The stroke of a training machine ends when a swinging sleeve meets a rubber bumper. The bumper needs a seat between two parallel plates of the machine's lever.

- The plates are 6 mm steel with inner faces 118 mm apart. The seat is welded between them, and should also tie them together.
- Datum: the lever's shaft centre; forward along the lever, up square to it. The bumper's seating face is centred 301 mm forward and 6 mm up, midway between the plates. It faces forward and 26° downwards.
- Near there, the plates reach from 18 mm below the datum to 60 mm above it.
- The bumper is 40 mm across and has an M8 stud, 20 mm long. The space behind the seat is free.
- Load: 3 kN square to the face, at the end of hard lifts.
- Indoors, with sweat.
- Quantity: 300 a year.

A short piece of flat bar does both jobs: its ends butt against the plates, and its face carries the bumper. I take mild steel bar of 40 × 12 mm, sawn to 118 mm. The 40 mm width backs the whole bumper.

The thickness comes from bending. Across the M8 hole, 32 mm of width is left, with a section modulus of 32 × 12² / 6 = 768 mm³. If the ends were free to turn, 3 kN in the middle would make 88.5 Nm and 115 MPa, about half the yield stress of S235. The welded ends lower that.

The same 12 mm gives the stud a thread of one and a half diameters, so no nut is needed behind. The hole goes right through, and the stud's last 8 mm stand out at the back.

The bar is tapped in a jig and powder coated with the lever, with the thread masked.

The model, in CadQuery:

```python
"""Lever tie. Joins both plates and carries the bumper.

The origin is the centre of the bumper's seating face, not the lever's shaft; X runs from plate to plate, and Z points out of the face.
"""

import cadquery as cq

TUBE = 50
PLATE = 6
HALF = TUBE / 2
LEVER_X = 90
LEVER_EAR_GAP = 2 * (LEVER_X - HALF - PLATE)
TIE_BAR = (40, 12)


result = (
    cq.Workplane("XY")
    .box(LEVER_EAR_GAP, *TIE_BAR, centered=(True, True, False))
    .translate((0, 0, -TIE_BAR[1]))
    .faces(">Z")
    .workplane(origin=(0, 0, 0))
    .hole(8)
)
```
